This part carries seven cord rings across the front of a 19-inch rack, in one 44.45 mm unit, and 10,000 are needed a year for indoor use. Measured from the middle of its front face, M6 rack screws sit at ±232.55 mm across and ±15.875 mm up; the part is 482.6 mm wide, its ends lie flat on posts that begin at ±225 mm, and anything behind must pass between them. The rings are 1.2 mm low-carbon steel strip with flat bases: five upright ones, 13.5 mm wide and 43 mm high, at 0, ±80 and ±160 mm, and two turned ones, 13.5 mm high, that start at ±211 mm and run out past the ends. Whoever fixes them must see that each is seated; in use they bring 50 N of cord weight in all and tugs of 10 N, also forward.

The rear of the ends must stay flat on the posts, so the rings are spot welded, and the panel is DC01 steel, 1 mm thick, painted afterwards. Flat, and with its ends free to turn, it would bow nearly 30 mm under a 10 N forward tug at the middle. Two flanges, 10 mm deep overall, cut that to about 0.2 mm. They are 446 mm long, 2 mm a side short of the posts.

The height is 43.5 mm, leaving room in the unit for paint. Slots of 10.5 x 7 mm take up error in post spacing.

One press stroke pierces and crops the strip, and a brake folds the flanges to 0.8 mm inside radius. Reliefs 2.3 mm deep beside the flange ends reach past the 1.8 mm bend zone, so the ears stay flat. Ear and flange corners are rounded to 2 mm.

Twenty-eight holes of 1.5 mm, four per ring, lie on the lines of the base edges. A seated ring half covers those of an upright base.

CAD program (CadQuery, mm):

```python
"""Panel. Shallow channel with two flat ears. Origin: the middle of the front face."""

import cadquery as cq

PANEL_W = 482.6                 # EIA-310 / IEC 60297, 19 inch
PANEL_H = 43.5                  # 1U less clearance, about 43.6 when coated
PANEL_T = 1.0
PANEL_BEND_R = 0.8
SLOT_X, SLOT_Z = 465.1, 31.75   # EIA-310 fixing centres, for M6 screws
SLOT_L, SLOT_W = 10.5, 7.0
FLANGE_L = 446.0                # passes the 450 between the posts
FLANGE_D = 10.0
CORNER_R = 2.0                  # ears and flanges
RELIEF_W, RELIEF_R = 2.0, 0.5
RELIEF_D = PANEL_BEND_R + PANEL_T + RELIEF_R  # its round end lies past the bend
RING_W = 13.5
UPRIGHT_RINGS, RING_PITCH = 5, 80.0
END_RING_X = 211.0              # where an end ring starts; it runs out past the ear
MARK_D, MARK_PITCH = 1.5, 24.0
EAR_MARK_X = PANEL_W / 2 - 7.0  # the outer pair of an end ring
UPRIGHT_X = [(i - (UPRIGHT_RINGS - 1) / 2) * RING_PITCH for i in range(UPRIGHT_RINGS)]
SLOTS = [(i * SLOT_X / 2, k * SLOT_Z / 2) for i in (-1, 1) for k in (-1, 1)]
MARKS = [(x + i * RING_W / 2, k * MARK_PITCH / 2) for x in UPRIGHT_X for i in (-1, 1) for k in (-1, 1)]
MARKS += [(i * x, k * RING_W / 2) for x in (END_RING_X, EAR_MARK_X) for i in (-1, 1) for k in (-1, 1)]

# web and flanges
inside = (
    cq.Workplane("XY", origin=(0, -PANEL_T - FLANGE_D, 0))
    .box(FLANGE_L, 2 * FLANGE_D, PANEL_H - 2 * PANEL_T)
    .edges("|X").fillet(PANEL_BEND_R)
)
channel = (
    cq.Workplane("XY", origin=(0, -FLANGE_D / 2, 0))
    .box(FLANGE_L, FLANGE_D, PANEL_H)
    .edges("|X and >Y").fillet(PANEL_BEND_R + PANEL_T)
    .cut(inside)
    .edges("|Z and <Y").fillet(CORNER_R)
)

# ears, with a bend relief beside each flange end
reliefs = (
    cq.Workplane("XZ")
    .rarray(FLANGE_L + RELIEF_W, PANEL_H, 2, 2)
    .rect(RELIEF_W, 2 * RELIEF_D)
    .extrude(PANEL_T)
    .edges("|Y").fillet(RELIEF_R)
)
ears = (
    cq.Workplane("XZ")
    .rect(PANEL_W, PANEL_H)
    .extrude(PANEL_T)
    .edges("|Y").fillet(CORNER_R)
    .cut(cq.Workplane("XZ").rect(FLANGE_L, PANEL_H).extrude(PANEL_T))
    .cut(reliefs)
)

# rack slots and ring marks
openings = (
    cq.Workplane("XZ")
    .pushPoints(SLOTS).slot2D(SLOT_L, SLOT_W)
    .pushPoints(MARKS).circle(MARK_D / 2)
    .extrude(PANEL_T)
)

result = channel.union(ears).cut(openings)
```
